At the rear of each track of a pool robot, an undriven wheel turns the rubber loop round. Distances x are from the robot's centre plane, in mm.

- It runs on a fixed axle through two flanged bushes, 14 outside and 9 long. Their flanges are 20 across and 1 thick, and must lie between x 141.2 and 165.8.
- The track's band lies at radius 72, from x 137 to 169.5. Inner teeth reach in to radius 68.5, from x 140 to 166. Their gaps, 27 to a turn, are 4.9 wide at the band and 6.5 at the mouth.
- The track must not walk off sideways.
- A cover disc of radius 71.3 seats at x 166.5, with three 2.9 tapping screws on radius 17.
- Radial load is up to 150 N, if the robot is set down full of water on one wheel.
- Chlorinated water and grit; 60,000 a year.

Glass-filled PBT takes up little water, so the bush seats and tooth pitch hold their size in the pool. The wheel is injection moulded.

The rim is 3.2 mm thick with its drum at radius 68.5. Its 27 teeth rise to 71.6 and are 3.6 mm wide at the tip, which leaves about 0.7 mm on each side in the track's gaps. A flange on the inner side, out to radius 71.8, stops the track's teeth from walking inward; the cover disc stops them on the outer side.

A 3.5 mm web with six ribs carries the load from rim to hub. Windows between the ribs save material and let water through.

The hub runs from x 142.5 to 164.6. With the bush flanges on, that leaves 0.5 mm of end play. Its seats are 13.94 mm for a press fit. Three bosses take the disc's screws.

The model, in build123d:

```python
"""Idler wheel, drawn about its axle. z is the brief's x: it runs outward from the robot's centre plane."""

import math
from functools import cache
from build123d import *

THICK = 3.5
DRAFT = 0.6
SMALL_PILOT = 2.3
SMALL_BOSS = 6.4
SIDES = (1, -1)
TRACK_IN = 137
LUG_IN = 140
DRUM_R = 68.5
BAND_R = 72
WHEEL_TEETH = 27
WEB_X, HUB_D, HUB_START, HUB_END, SPOKES = 149.5, 20, 142.5, 164.6, 6
DISC_BACK = 166.5
DISC_SCREW_R = 17
MODULE = 1.5
RING_TEETH = 84
BACKLASH = 0.3
GEAR_X = 141.5
HUB_SEAT = 13.94
X, Y, Z = Vector(1, 0, 0), Vector(0, 1, 0), Vector(0, 0, 1)
CUT = Mode.SUBTRACT


def lean(height, angle=DRAFT):
    return height * math.tan(math.radians(angle))


def polar(r, angle):
    return r * math.cos(math.radians(angle)), r * math.sin(math.radians(angle))


def plane(at, axis=Z):
    """A plane at a place that faces along an axis, which is a vector or a function of the place."""
    axis = axis(at) if callable(axis) else axis
    return Plane(at, Y if abs(axis.X) > 0.5 else X, axis)


def oblong(at, width, height, radius=0, axis=Z):
    """A rectangle with round corners or round ends, facing along the axis."""
    with BuildSketch(plane(at, axis)) as sketch:
        if not radius:
            Rectangle(width, height)
        elif 2 * radius >= height:
            SlotOverall(width, height)
        else:
            RectangleRounded(width, height, radius)
    return sketch.sketch.face()


def outline(points, on=Plane.XY, radius=0):
    with BuildSketch(on) as sketch:
        Polygon(*points, align=None)
        if radius:
            fillet(sketch.vertices(), radius)
    return sketch.sketch.face()


def boss(places, d, length, axis=Z, mode=Mode.ADD, draft=DRAFT):
    """Round bosses, or cored pockets, that narrow as they run along the axis."""
    add([Solid.make_cone(d / 2, d / 2 - lean(length, draft), length, plane(at, axis)) for at in places], mode=mode)


def pilots(places, d, depth, axis=Z, mode=CUT):
    """Cored holes for tapping screws, with draft."""
    boss(places, d + 0.1, depth, axis, mode)


def gear_outline(teeth, addendum, dedendum, thinner, on):
    """Involute teeth of 20 degrees, the first one on the x axis."""
    pitch = MODULE * teeth / 2
    base, tip, root = pitch * math.cos(math.radians(20)), pitch + addendum * MODULE, pitch - dedendum * MODULE
    roll = lambda r: math.tan(math.acos(base / r)) - math.acos(base / r)
    half = lambda r: math.degrees((math.pi * MODULE / 2 - thinner) / (2 * pitch) + roll(pitch) - roll(max(r, base)))
    start = max(root, base)
    with BuildLine() as tooth:
        for s in SIDES:
            ThreePointArc(*[polar(r, s * half(r)) for r in (start, (2 * start + tip) / 3, tip)])
            if root < base:
                Line(polar(root, s * half(root)), polar(base, s * half(base)))
        Line(polar(tip, -half(tip)), polar(tip, half(tip)))
        Line(polar(root, half(root)), polar(root, 360 / teeth - half(root)))
    face = Face(Wire([edge.rotate(Axis.Z, 360 * k / teeth) for k in range(teeth) for edge in tooth.edges()]))
    return on * (face if face.normal_at().Z > 0 else -face)


DISC_SCREWS = [polar(DISC_SCREW_R, 60 + 120 * k) for k in range(3)]


def wheel(geared):
    """A spoked sprocket."""
    web, end, flange, bore, seat = WEB_X + THICK, DISC_BACK - 0.3, LUG_IN - 0.4, DRUM_R - 3.2, HUB_SEAT / 2
    with BuildPart() as piece:
        revolve(outline([(seat, HUB_START + 0.4), (7.4, HUB_START), (HUB_D / 2, HUB_START), (HUB_D / 2 + 0.1, WEB_X), (bore - 0.1, WEB_X), (bore + 0.1, TRACK_IN - 0.6), (BAND_R - 0.2, TRACK_IN - 0.6), (BAND_R - 0.2, flange), (DRUM_R, flange),
                         (DRUM_R - lean(end - flange), end), (bore + 0.2, end), (bore, web), (HUB_D / 2 + 0.2, web), (HUB_D / 2, HUB_END), (7.4, HUB_END), (seat, HUB_END - 0.4), (seat, HUB_END - 8), (6.6, HUB_END - 8), (6.5, WEB_X + THICK / 2),
                         (6.6, HUB_START + 8), (seat, HUB_START + 8)], Plane.XZ), Axis.Z)
        tooth = extrude(outline([(DRUM_R - 1, -2.7), (BAND_R - 0.4, -1.8), (BAND_R - 0.4, 1.8), (DRUM_R - 1, 2.7)], Plane.XY.offset(flange)), end - flange, taper=DRAFT, mode=Mode.PRIVATE)
        with PolarLocations(0, WHEEL_TEETH):
            add(tooth)
        spoke = extrude(oblong(((bore + HUB_D / 2) / 2, 0, web), bore - HUB_D / 2 + 2, 2.4), 10.4, taper=DRAFT, mode=Mode.PRIVATE)
        with PolarLocations(0, SPOKES):
            add(spoke)
        with BuildSketch(Plane.XY.offset(WEB_X)) as windows:
            with PolarLocations(0, SPOKES, 180 / SPOKES):
                Polygon((27, -8), (52, -20), (57, 0), (52, 20), (27, 8), align=None)
            fillet(windows.vertices(), 3)
        extrude(amount=THICK, mode=CUT)
        boss([(*p, web) for p in DISC_SCREWS], SMALL_BOSS + 0.3, DISC_BACK - web)
        pilots([(*p, DISC_BACK) for p in DISC_SCREWS], SMALL_PILOT, DISC_BACK - web, -Z)
        if geared:
            with BuildSketch(Plane.XY.offset(GEAR_X)):
                Circle(bore + 1)
                add(gear_outline(RING_TEETH, 1.25, 0.85, -BACKLASH / 2, Plane.XY), mode=CUT)
            extrude(amount=WEB_X - GEAR_X)
    return piece.part


@cache
def make_idler_wheel():
    return wheel(False)


result = make_idler_wheel()
```
